A catapult-launched research drone of 102 kg needs a backbone along its pod's floor, on which the frames are lined up and glued. Stations y run aft from the nose datum; x is from the middle plane and z from the backbone's underside. Five load-carrying frames stand close together between y 745 and 875.5, and their floors must stay as deep as possible. Two 12 mm frames stand at y 1033 to 1045 and 1168 to 1180. A tank saddle sits over y 680 to 720, and the tank's underside is at z 22.

At x ±22, y 1198, two steel nuts with barrels 16 mm across and 14 mm long hang from the top face; launch pushes them forward with 7.5 kN. A 20 mm square spar at y 986, its edges rounded to 3.5 mm, enters 9 mm from below and must stop there. An 18 mm coupling turns at y 1102 and reaches 8 mm into the board from above; an 8 mm rod with a 16 mm cross pin is plugged into it from below, through the board. A 6 mm servo plate stands at x 16, with a 36 mm tenon at y 1132. Three are needed a year.

The backbone has to set seven frames in line and take the catapult's push without cutting those frames in half. I choose 18 mm ash, grain fore and aft, routed on both sides. Even if the nuts alone carried the push, 7,500 / (2 × 16 × 14) = 17 MPa is modest for ash along the grain.

Ahead of y 875.5 the board narrows to a tongue of 48 × 12 mm. The five front frames are threaded on it through small slots, so their floors stay deep, and its shoulder sets the last one's station. Behind, the board is 120 mm wide. Notches leave a 100 mm neck for the frame at y 1033, and the same width runs on aft from y 1168. Relieved corners let the frames' square edges seat.

The spar's socket is blind, 10 mm deep, and leaves 8 mm of wood as its stop. The coupling gets a 20 mm hole right through, which the rod's cross pin passes too, and the servo plate a slot for its tenon.

The model, in FreeCAD:

```python
"""Keel board."""

import math

import FreeCAD as App
import Part
from FreeCAD import Vector

BOND = 0.15  # glue line
ROUTER_R = 3.2  # inside corners of routed wood
LOWER_Y = 903
LOWER_FLAP_ROOT = 199
SERVO_T = 26
COUPLING = (18, 26)
SERVO_PLATE = 6
SPAR_Y = 1065
JOINER = (40, 55, 3, 4)
SMALL_SPAR = (20, 20, 2, 3.5)
LOWER_SPAR_AT = 83
SPOOLS = [(side * x, y) for x, y in ((42, 845), (22, 1198)) for side in (1, -1)]
SPOOL_NUT = (24, 2.5, 16, 14)
MAIN_FRAME = (SPAR_Y - JOINER[0] / 2, 12)
REAR_FRAME = (1180, 12)
LAUNCH_T = 25
DOUBLER_T = 18
LAUNCH_FRAME = (SPOOLS[0][1] + LAUNCH_T / 2, LAUNCH_T)  # the fourth front frame: its rear face and thickness
REAR_DOUBLER = (LAUNCH_FRAME[0] + DOUBLER_T, DOUBLER_T)
KEEL_Y = (680, 1235)
KEEL_T = 18
KEEL_HALF = 60
KEEL_NECK = 50
KEEL_SOCKET = 10
KEEL_TONGUE = (48, 12)  # the five front frames are threaded on a tongue, so that their floors keep their whole depth
SIDES = (1, -1)
LOWER_SPAR_Y, LOWER_ROD_Y = LOWER_Y + LOWER_SPAR_AT, LOWER_Y + LOWER_FLAP_ROOT


def arcs_face(arcs):
    """A face bounded by arcs, each given by three points, and the straight lines that join them."""
    edges = []
    for i, (start, middle, end) in enumerate(arcs):
        edges.append(Part.Arc(start, middle, end).toShape())
        edges.append(Part.LineSegment(end, arcs[(i + 1) % len(arcs)][0]).toShape())
    return Part.Face(Part.Wire(edges))


def cornered(width, bottom, top, x, radius, offset):
    """A rectangle with an arc at each corner, its centre set in by offset from both sides."""
    reach = math.sqrt(radius**2 - offset**2)
    diagonal = radius / math.sqrt(2)
    arcs = []
    for sx, sy in ((1, 1), (-1, 1), (-1, -1), (1, -1)):
        cx = x + sx * (width / 2 - offset)
        cy = (bottom + top) / 2 + sy * ((top - bottom) / 2 - offset)
        on_side = Vector(cx + sx * offset, cy - sy * reach, 0)
        on_end = Vector(cx - sx * reach, cy + sy * offset, 0)
        middle = Vector(cx + sx * diagonal, cy + sy * diagonal, 0)
        arcs.append((on_side, middle, on_end) if sx == sy else (on_end, middle, on_side))
    return arcs_face(arcs)


def opening(width, bottom, top, radius, x=0):
    return cornered(width, bottom, top, x, radius, radius)


def lower_socket():
    half = SMALL_SPAR[1] / 2 + BOND
    return opening(SMALL_SPAR[0] + 2 * BOND, LOWER_SPAR_Y - half, LOWER_SPAR_Y + half, ROUTER_R)


RELIEF, RELIEF_OFF = ROUTER_R + 0.3, 2.2  # the cutter runs into a corner that has to take a square edge


def square_notch(width, bottom, top, x=0):
    """An opening whose four corners are relieved."""
    return cornered(width, bottom, top, x, RELIEF, RELIEF_OFF)


def slot(length, width, x, y):
    """A slot along y, with round ends."""
    r, half = width / 2, length / 2
    c = half - r
    return arcs_face([
        (Vector(x + r, y + c, 0), Vector(x, y + half, 0), Vector(x - r, y + c, 0)),
        (Vector(x - r, y - c, 0), Vector(x, y - half, 0), Vector(x + r, y - c, 0)),
    ])


PLATE_X = {"upper flap": -SERVO_T / 2 - SERVO_PLATE, "lower flap": SERVO_T / 2}  # each servo plate's side of least x; the second plate stands in this board
PLATE_TENON_Y = 1132
PLATE_TENON = 36
KEEL_SHOULDER = REAR_DOUBLER[0]


def keel_blank():
    """Its shoulders set the stations of the last front frame, at y 875.5, and of the frame at y 1168; its notches set that of the frame at y 1033."""
    stations = ((MAIN_FRAME[0] - MAIN_FRAME[1], MAIN_FRAME[0]), (REAR_FRAME[0] - REAR_FRAME[1], KEEL_Y[1] + 20))
    notches = [square_notch(40, front - BOND, rear + BOND, side * (KEEL_NECK + 20)) for front, rear in stations for side in SIDES]
    notches += [square_notch(60, KEEL_Y[0] - 20, KEEL_SHOULDER + BOND, side * (KEEL_TONGUE[0] / 2 + 30)) for side in SIDES]
    notches.append(slot(PLATE_TENON + SERVO_PLATE + 1, SERVO_PLATE + 0.3, PLATE_X["lower flap"] + SERVO_PLATE / 2, PLATE_TENON_Y))

    up = Vector(0, 0, KEEL_T)
    cutters = [notch.extrude(up) for notch in notches]
    cutters.append(Part.makeCylinder(COUPLING[0] / 2 + 1, KEEL_T, Vector(0, LOWER_ROD_Y, 0)))
    cutters += [Part.makeCylinder(SPOOL_NUT[2] / 2 + 0.1, KEEL_T, Vector(x, y, 0)) for x, y in SPOOLS[2:]]

    blank = opening(2 * KEEL_HALF, KEEL_Y[0], KEEL_Y[1], 12).extrude(up)
    for cutter in cutters:
        blank = blank.cut(cutter)
    return blank


def keel_rebate():
    return opening(KEEL_TONGUE[0] + 14, KEEL_Y[0] - 7, KEEL_SHOULDER + BOND, ROUTER_R)


board = keel_blank()
board = board.cut(lower_socket().extrude(Vector(0, 0, KEEL_SOCKET)))
rebate = keel_rebate().translated(Vector(0, 0, KEEL_TONGUE[1]))
board = board.cut(rebate.extrude(Vector(0, 0, KEEL_T)))

result = board
Part.show(result)
```
